A robot joint's frameless motor needs a body that clamps between reducer and joint housing. Distances run from the reducer's face, plus toward the motor. In front, the reducer has a recess 88 mm across and 2.5 mm deep, open inside 62.5 mm. The joint housing has a 110 mm bore ending at a ledge at +6, then a 94.4 mm bore; twelve M4 screws on a 102 mm circle, the first at 15°, pass into the ledge, which has a 3.2 mm hole for a dowel on the same circle at 180°. Inside come a shaft seal 30 × 37 × 4 (−5.2 to −1.2), a wave washer 1.2 thick, a ball bearing 30 × 42 × 7 (+1 to +8), and a stator 85 × 22 (+14 to +36) with windings 5 mm longer at each end and a groove for a 2 mm pin at 180°. A rear bearing plate seats at +46 with six M2 screws on an 89.5 mm circle, at 20°, 90°, 150°, 210°, 270° and 330°. The joint's peak of 204 N·m passes through the clamped face; 1,600 a year.

Rotor and reducer must share one axis, so the reducer centres this part, not the joint housing. A pilot of 88 mm, 1.5 mm high, enters the reducer's recess; the 109.7 mm rim has 0.15 mm play a side in its bore.

Every seat is round, so it is turned from 6061-T6 bar. The aluminium also carries the stator's heat to the joint housing.

The 6 mm flange lies in the path of the joint's torque: 204 / (12 × 0.051) = 333 N at each screw. A 3 mm dowel hole between two screws fixes its angle.

Behind it a 4.5 mm wall surrounds the stator, which rests on a 1 mm shoulder and is keyed by a 2 mm radial pin. In front, a thin lip parts the wave washer from the seal. The seal's collar reaches into the reducer's opening, which keeps the joint short.

The model, in CadQuery:

```python
"""Large motor housing. The reducer's face lies at z = -28, and z points toward the motor."""

import math
import cadquery as cq

CLEARANCE = {2: 2.4, 2.5: 2.9, 3: 3.4, 4: 4.5, 5: 5.5, 6: 6.6, 8: 9}
DOWEL_PRESS = 0.02
LEAD = 0.5  # lead-in chamfer
PIN_D = 3
SEAL_W = 4
MOTOR_PILOT = 1.5
MOTOR_PLAY = 0.15
FRONT_WALL, WASHER_T, SEAL_LIP = 8, 1.2, 1
PLATE_SCREW, PLATE_SCREW_ANGLES = 2, (20, 90, 150, 210, 270, 330)  # one is out of step, so that the plate fits one way only
KEY_ANGLE = 180
KEY_D = 2
KEY_L = 5
KEY_AT = 3

front_bearing, shaft_seal = (30, 42, 7), (30, 37, SEAL_W)
seat, roller, motor_flange = 55, 44, 6
outer_screw, outer_screws, outer_circle = (4, 35), 12, 51
motor, stator, winding = 47, 42.5, 5

motor_z = -28
washer_z = motor_z + FRONT_WALL - front_bearing[2] - WASHER_T
seal_z = washer_z - SEAL_LIP
ledge_z = motor_z + motor_flange
stack_z = motor_z + FRONT_WALL + 1 + winding
motor_end = 18
plate_circle = (stator + motor) / 2


def around(radius, angle):
    return radius * math.cos(math.radians(angle)), radius * math.sin(math.radians(angle))


bearing, seal, rim = front_bearing[1] / 2, shaft_seal[1] / 2, seat - MOTOR_PLAY
face, pilot, nose, lip = motor_z, motor_z - MOTOR_PILOT, seal_z - SEAL_W, seal - 0.6

# half section as (radius, z)
profile = [
    (seal, nose + LEAD), (seal + LEAD, nose),
    (seal + 3.5, nose), (seal + 3.5, pilot),
    (roller - 0.3, pilot), (roller, pilot + 0.3),
    (roller, face),
    (rim - 0.3, face), (rim, face + 0.3),
    (rim, ledge_z - LEAD), (rim - LEAD, ledge_z),
    (motor, ledge_z),
    (motor, motor_end - 0.3), (motor - 0.3, motor_end),
    (stator + 0.3, motor_end), (stator, motor_end - 0.3),
    (stator, stack_z), (stator - 1, stack_z), (stator - 1, face + FRONT_WALL),
    (bearing + LEAD, face + FRONT_WALL), (bearing, face + FRONT_WALL - LEAD),
    (bearing, washer_z), (lip, washer_z), (lip, seal_z), (seal, seal_z),
]

housing = cq.Workplane("XZ").polyline(profile).close().revolve(360, (0, 0, 0), (0, 1, 0))

housing = (
    housing.copyWorkplane(cq.Workplane("XY", origin=(0, 0, motor_end)))
    .polarArray(outer_circle, 180 / outer_screws, 360, outer_screws)
    .hole(CLEARANCE[outer_screw[0]])
    .pushPoints([around(plate_circle, angle) for angle in PLATE_SCREW_ANGLES])
    .hole(PLATE_SCREW, 6)
    .pushPoints([around(outer_circle, KEY_ANGLE)])
    .hole(PIN_D - DOWEL_PRESS)
)

stator_key = (
    cq.Workplane("YZ", origin=(motor, 0, stack_z + KEY_AT))
    .circle((KEY_D - DOWEL_PRESS) / 2)
    .extrude(-KEY_L)
    .rotate((0, 0, 0), (0, 0, 1), KEY_ANGLE)
)

result = housing.cut(stator_key)
```
